- Closes the underside of a free-standing mains charging dock, and positions its back panel.
- Datum: room floor, at the middle of the dock's outer rear face; y points into the dock.
- The part's underside is 2 above the room floor, on four 20 mm rubber feet at (±92, 10) and (±138, 114).
- Back panel: 3 thick, y 0 to 3, with notches 21.2 wide and 3.2 high above the part's underside, at x ±92.
- Case, ABS: inside width 328 at y 3, narrowing by 3 degrees on each side toward the front. Its inside front is at y 133, with corners of R9.
- Carries a steel weight of 260 × 76 × 12, 1.9 kg, centred at y 86.
- Must be flame-retardant, as mains parts stand above it.
- Needed: 300 a year.

Everything here is flat, so the part is routed from 3 mm sheet. A laser would melt the edges that are to be cemented, and drive hydrogen cyanide out of the ABS, with hydrogen bromide if its flame retardant is brominated. A 2 mm cutter leaves R1 at the roots of the tabs, which holds the back panel off by less than 0.1 mm. Flame-retardant ABS suits the mains parts above, and cements to a case of the same plastic.

The outline is a trapezoid, 328 wide at the rear and 129 deep, whose sides lean in by the case's own 3 degrees. It then lies against both walls along their whole length, which gives a long cemented joint. Its front edge ends at y 132, about a millimetre short of the case, and its front corners have R12 to clear the R9 inside.

Two tabs, 20 wide, stand 3 mm out at the rear. They fill the thickness of the back panel and fit its notches with 0.6 mm on each side, so the panel is located before any screw goes in.

The 1.9 kg weight has its centre between the front and rear feet, and its 12 mm of steel stiffens the sheet under it, so 3 mm is enough.

CAD program (build123d, mm):

```python
"""Dock floor. Its two tabs place the back. y = 0 is the back panel's inner face, 3 in from the brief's datum; z = 0 is the underside, 2 above the room floor."""

from build123d import *

def pair(x, y):
    return [(-x, y), (x, y)]


WALL = 3  # of floor, back panel and case
DRAFT = 3  # degrees, of the case's sides
DOCK_W = 334
DOCK_DEPTH = 120
DOCK_EDGE = 12
DOCK_TAB_X = 92
DOCK_TAB_W = 20

depth, half = DOCK_DEPTH + 9, DOCK_W / 2 - WALL
with BuildPart() as part:
    with BuildSketch() as outline:
        Trapezoid(2 * half, depth, 90 - DRAFT, align=(Align.CENTER, Align.MIN))
        fillet(outline.vertices().group_by(Axis.Y)[-1], DOCK_EDGE)
        with Locations(*pair(DOCK_TAB_X, 0)):
            Rectangle(DOCK_TAB_W, 2 * WALL)
    extrude(amount=WALL)

result = part.part
```
